- Gripping end of a robot's finger. Two identical jaws face each other.
- Datum: the finger's pivot axis and mid-thickness; Y points to the tips. The hand's axis is at X = -20.
- Finger: 15 mm thick. Its end, 8 mm in radius about (20, 128), is cut away above mid-thickness for 23.5 mm back from that point. M4 threads there at (20.7, 125.6) and (24.4, 113.6).
- Rubber pads, 3 mm thick and 36 mm long across the jaw, are glued on. In this position their faces at the tips stand 10 mm from the hand's axis, up to Y = 173.
- Must pinch a single wire at the tip, and hold pipes of 20 to 50 mm without letting them swing.
- Tip force up to 145 N.
- Outdoors; gets scraped on concrete. 120 a year.

Wires and pipes want different shapes, so the jaw has both. At the tip is a flat land 8 mm long for pinching. Behind it a V-notch opens 34 mm wide, with flanks sloped 20 degrees. A pipe touches both flanks of each jaw, and 36 mm of jaw width keeps it from swinging. The notch's bottom is rounded to 5.5 mm for the cutter.

The bare face lies at X = -7, which leaves 3 mm for the pads.

Toward the finger, the jaw narrows to a tongue 7.5 mm thick that fills the finger's cut-away half, so the joint is flush on both sides. Two countersunk M4 screws 12.6 mm apart hold it. The tip force's moment loads them with 145 × 49 / 12.6 = 564 N each. Each also takes half of the force itself, 73 N, so the screw nearer the tip bears about 635 N in all, well within its strength.

I mill it from 7075, which takes scrapes better than softer aluminium. Being separate from the finger, a damaged jaw is changed with two screws.

The model, in FreeCAD:

```python
"""Jaw. The tip pinches straps and wires; the notch behind it cradles a pipe, and keeps it from swinging."""

import FreeCAD as App
import Part
from FreeCAD import Vector
from math import acos, atan2, cos, degrees, hypot, radians, sin, tan

CLEAR = {3: 3.4, 4: 4.5, 5: 5.5, 6: 6.6, 8: 9, 10: 10.5}
SUNK_HEAD = 2.24  # ISO 10642 head, in diameters
PIVOT_X = 20
PIVOT_Z = 127
FINGER_T = 15
KNUCKLE, FINGER_END, TIP_Z, JAW_GAP = (57, 8), (20, 128), 300, 20
JAW_SCREWS = [tuple(e + (k - e) * f for k, e in zip(KNUCKLE, FINGER_END)) for f in (0.02, 0.12)]
JAW_W = 36
JAW_LAND = 8
JAW_NOTCH = 34
NOTCH_SLOPE = 20
PAD_T = 3
UP = Vector(0, 0, 1)


def polar(r, angle, about=(0, 0)):
    return Vector(about[0] + r * cos(radians(angle)), about[1] + r * sin(radians(angle)), 0)


def spots(points, z):
    """Mouths of holes in a face at height z."""
    return [Vector(x, y, z) for x, y in points]


def prism(face, z0, z1):
    return face.translated(UP * z0).extrude(UP * (z1 - z0))


def holes(places, d, depth):
    return [Part.makeCylinder(d / 2, depth, p - UP * depth) for p in places]


def mouths(places, d, top):
    depth = (top - d) / 2
    return [Part.makeCone(d / 2, top / 2, depth, p - UP * depth) for p in places]


def sunk(places, m, depth):
    return holes(places, CLEAR[m], depth) + mouths(places, CLEAR[m], SUNK_HEAD * m)


def band_normals(circles):
    """The outward direction of a taut band between each circle (x, y, r) and the next; they are listed anticlockwise."""
    return [degrees(atan2(b[1] - a[1], b[0] - a[0]) - acos((a[2] - b[2]) / hypot(b[0] - a[0], b[1] - a[1])))
            for a, b in zip(circles, circles[1:] + circles[:1])]


def band(circles):
    """The face that such a band encloses."""
    normals = band_normals(circles)
    edges = []
    for k, (a, b) in enumerate(zip(circles, circles[1:] + circles[:1])):
        sweep_angle = (normals[k] - normals[k - 1]) % 360
        edges.append(Part.Arc(*(polar(a[2], normals[k - 1] + f * sweep_angle, a) for f in (0, 0.5, 1))).toShape())
        edges.append(Part.LineSegment(polar(a[2], normals[k], a), polar(b[2], normals[k], b)).toShape())
    return Part.Face(Part.Wire(edges))


def outline(corners):
    return Part.Face(Part.makePolygon(corners + corners[:1]))


def across_finger(start, end):
    """A strip across the finger, between two distances from its end."""
    angle = degrees(atan2(FINGER_END[1] - KNUCKLE[1], FINGER_END[0] - KNUCKLE[0]))
    strip = outline([Vector(start, -40, 0), Vector(end, -40, 0), Vector(end, 40, 0), Vector(start, 40, 0)])
    return strip.transformed(App.Placement(Vector(*FINGER_END, 0), App.Rotation(UP, angle)).toMatrix())


JAW_FACE, JAW_TIP = JAW_GAP / 2 + PAD_T - PIVOT_X, TIP_Z - PIVOT_Z
NOTCH_ROOT = (JAW_FACE + JAW_NOTCH / 2 * tan(radians(NOTCH_SLOPE)), JAW_TIP - JAW_LAND - JAW_NOTCH / 2)

half, (x, y) = FINGER_T / 2, NOTCH_ROOT
shape = band([(*JAW_SCREWS[1], 8), (*FINGER_END, 8), (JAW_FACE + 3, JAW_TIP, 3), (JAW_FACE + 3, y - JAW_NOTCH / 2 - 3, 3)])
root = Vector(x, y, 0)
notch = prism(outline([root, polar(60, 90 + NOTCH_SLOPE, (x, y)), Vector(x - 60, y, 0), polar(60, -90 - NOTCH_SLOPE, (x, y))]), -JAW_W / 2, JAW_W / 2)
notch = notch.makeFillet(5.5, [e for e in notch.Edges if e.CenterOfMass.distanceToPoint(root) < 0.001])

jaw = prism(shape, -JAW_W / 2, JAW_W / 2)
jaw = jaw.cut(prism(across_finger(-30, 8.5), -JAW_W / 2, 0))
jaw = jaw.cut(prism(across_finger(-30, 8.5), half, JAW_W / 2))
jaw = jaw.cut(notch)
for tool in sunk(spots(JAW_SCREWS, half), 4, half):
    jaw = jaw.cut(tool)

result = jaw.removeSplitter()
Part.show(result)
```
